Job: the plain bearing in the upper ear of a prosthetic wrist. An anodised aluminium journal of 5.94 mm turns in it, slowly and by hand, through 60° in all.

The ear is printed nylon, 4.2 mm thick, with a reamed 8 mm bore and a small lead-in on top. Below it the hand's block turns with a gap of 0.8 mm, which must stay free. Above it the journal's screw head, 8 mm across, has its underside 1 mm over the ear, and it must never rub on the nylon.

Side load 50 N. No lubricant, because it is worn next to clothing. Ten a year.

Acetal runs dry on anodised aluminium, and the load is light: 50 N over 5.94 × 4 mm is 2 MPa. I turn it from bar, with bore and seat in one chucking so that they are concentric.

The outside is 8.08 mm, a press fit in the 8 mm bore, with a 0.3 mm chamfer to start it. The sleeve is 4 mm long in a 4.2 mm ear, so it can't stand out into the gap below. A flange of 10 mm by 0.8 mm stops it on top, covers the nylon under the screw head, and leaves that head 0.2 mm free.

The bore is 6 mm. Its wall is only 1 mm, so pressing closes it by roughly half of the interference and leaves the journal about 0.02 mm of play on the diameter. I try the journal in it after pressing, and ream if it binds.

The part in FreeCAD (millimetres):

```python
"""Wrist bush."""

import FreeCAD as App
import Part
from FreeCAD import Vector

PRESS = 0.08
LEAD_IN = 0.3
BUSH_BORE, BUSH_SEAT, BUSH_LENGTH, BUSH_FLANGE_D, BUSH_FLANGE = 6, 8, 4, 10, 0.8
BUSH_OD = BUSH_SEAT + PRESS


def peg(d, z0, z1):
    """A cylinder on a seat's own axis."""
    return Part.makeCylinder(d / 2, z1 - z0, Vector(0, 0, z0))


part = peg(BUSH_FLANGE_D, 0, BUSH_FLANGE)
part = part.fuse(peg(BUSH_OD, -BUSH_LENGTH, 0)).removeSplitter()
part = part.makeChamfer(LEAD_IN, [min(part.Edges, key=lambda e: e.CenterOfMass.z)])
part = part.cut(peg(BUSH_BORE, -BUSH_LENGTH - 1, BUSH_FLANGE + 1))

result = part
Part.show(result)
```
